In a servo motor the rear bearing must not move, since an encoder depends on it. This piece holds the bearing's outer ring in its bracket from the motor's inner side. Datum: the ring's inner face, z = 0, with +z into the bracket.

- Bearing: outside 40, turning inner ring 24.4 across.
- Bracket face: z 0.2, so the bearing stands proud.
- Bracket holes at radius 23.3: three for M3 screws at 90°, 210° and 330°; two blind holes, 3.2 x 2 deep, at 30° and 150°.
- The screws come through from the far side and end at z -3. Until they reach it, this piece hangs loose on the shaft.
- Resin round it has a bore of 56.4, down to a ledge at z -3.5.
- Load: 147 N toward -z.
- 30,000 a year.

Only 3.5 mm lies between bearing and ledge, too little for a stout plate with nuts behind it, so the piece needs its own threads and must bring them under the screws. A stamped ring of DC01 does both.

It is 3 mm thick, which gives M3 one diameter of thread and brings the screw ends flush with its inner face. For 147 N on three screws, 49 N each, that is plenty.

Two studs, 3 mm across and 1.5 high, are half-sheared from the sheet in the same die. They drop into the blind holes and bring the threads under the screws. At 30° and 150° they fit one way only.

The bore of 33 laps the 40 mm bearing by 3.5 mm a side and stays 4.3 mm clear of the turning ring. The outside is 55, leaving 0.7 mm to the resin. The face is flat, so with the bearing proud by 0.2 mm the ring presses on the bearing alone.

The part in CadQuery (millimetres):

```python
"""Bearing retainer. Clamps the rear bearing's outer ring. Two studs enter the bracket's hub and bring the threads under the screws.
Here z = 0 is the face turned away from the bearing; the brief's datum, where the piece meets the bearing, lies at z = 3."""

import math
import cadquery as cq

RETAINER_D, RETAINER_BORE, RETAINER_T, RETAINER_R, RETAINER_ANGLES = 55, 33, 3, 23.3, (90, 210, 330)
STUD_ANGLES = (30, 150)
STUD_D = 3
STUD_H = 1.5
M3 = 3


def polar(r, angle):
    return r * math.cos(math.radians(angle)), r * math.sin(math.radians(angle))


RETAINER_SCREWS = [polar(RETAINER_R, a) for a in RETAINER_ANGLES]
STUDS = [polar(RETAINER_R, a) for a in STUD_ANGLES]


def studs(z):
    return cq.Workplane("XY", origin=(0, 0, z)).pushPoints(STUDS).circle(STUD_D / 2).extrude(STUD_H)


retainer = (
    cq.Workplane("XY")
    .circle(RETAINER_D / 2)
    .circle(RETAINER_BORE / 2)
    .extrude(RETAINER_T)
    .faces(">Z")
    .workplane(origin=(0, 0, RETAINER_T))
    .pushPoints(RETAINER_SCREWS)
    .hole(M3)
    .union(studs(RETAINER_T))
    .cut(studs(0))
)

result = retainer
```
